We need a dummy hydraulic cylinder for the open forearm of a display hand. It moves nothing and carries only itself, but visitors see it from close by, so it should read as a barrel with its ram.

Take the rear face of the gold nose piece as z = 0, with z running back along the axis. The nose has a socket 8 mm across and 5 mm deep for this part. At z = 75.5 mm stands the front face of the forearm's housing, with a blind seat 8.4 mm across and 2 mm deep on the same axis. The housing is pushed on afterwards, along the axis. The forearm's beam passes 11 mm from the axis.

Keep it under 10 g. It is used indoors, and we build 5 a year.

The only real limit is mass, so the part is a hollow print in PA12, dyed dark. It comes to about 6 g; the same shape in aluminium would weigh about 17 g.

The barrel is 15 mm across with two bands of 19.5 mm, which stay 1.2 mm clear of the beam. A taper and a small ring lead down to an 8 mm ram, so the eye takes it for a rod that slides. Inside, the barrel is opened to 11.5 mm, which leaves a wall of 1.75 mm. A 4.2 mm bore runs from end to end and lets the loose powder out.

In front, a peg 7.6 mm across and 4 mm long is glued into the nose's socket. The body is 76.9 mm long, so the ram enters the housing's seat by 1.4 mm and stops 0.6 mm short of its floor. Printing tolerance therefore never holds the housing off its place.

The model, in CadQuery:

```python
"""Cylinder. From the nose's shoulder back to the ram's seat in the housing."""

import cadquery as cq

FLANGE_X = -39.5
BEAM_END, BEAM_SOCKET = -144, 14
PEG_PLAY = 0.4
END_PLAY = 0.6
NOSE = ((3.7, 0), (6, 11.5), (7, 11.5), (7, 15))
NOSE_SOCKET_D = 8
NOSE_SOCKET_L = 5
CYLINDER_D, BAND_D, BAND_W, BAND_PITCH, CONE_L, RAM_D, RAM_RING_D = 15, 19.5, 5.8, 23, 7.5, 8, 10.5
CYLINDER_BORE, CYLINDER_ROOM, RAM_SEAT = 4.2, 11.5, 2
HOUSING_X = BEAM_END + BEAM_SOCKET


def turned(*outline):
    """A solid of revolution about z, from (radius, z) corners."""
    return cq.Workplane("XZ").polyline(outline).close().revolve(360, (0, 0, 0), (0, 1, 0))


NOSE_L = NOSE[-1][1]

r, band, ram, cone = CYLINDER_D / 2, BAND_D / 2, RAM_D / 2, BAND_PITCH + BAND_W
end = FLANGE_X - NOSE_L - HOUSING_X + RAM_SEAT - END_PLAY

peg = cq.Workplane("XY").circle((NOSE_SOCKET_D - PEG_PLAY) / 2).extrude(-(NOSE_SOCKET_L - 1))
room = cq.Workplane("XY", origin=(0, 0, 2)).circle(CYLINDER_ROOM / 2).extrude(cone - 2)

cylinder = (
    turned((0, 0), (band, 0), (band, BAND_W), (r, BAND_W), (r, BAND_PITCH), (band, BAND_PITCH), (band, cone), (r, cone), (r - 0.3, cone + 2),
           (ram + 0.4, cone + CONE_L), (ram + 0.4, cone + CONE_L + 2), (RAM_RING_D / 2, cone + CONE_L + 2), (RAM_RING_D / 2, cone + CONE_L + 4.5),
           (ram, cone + CONE_L + 4.5), (ram, end - 0.4), (ram - 0.4, end), (0, end))
    .edges("%CIRCLE").filter(lambda e: e.radius() > band - 0.1).fillet(0.7)
    .union(peg)
    .faces("<Z").workplane().hole(CYLINDER_BORE)
    .cut(room)
)

result = cylinder
```
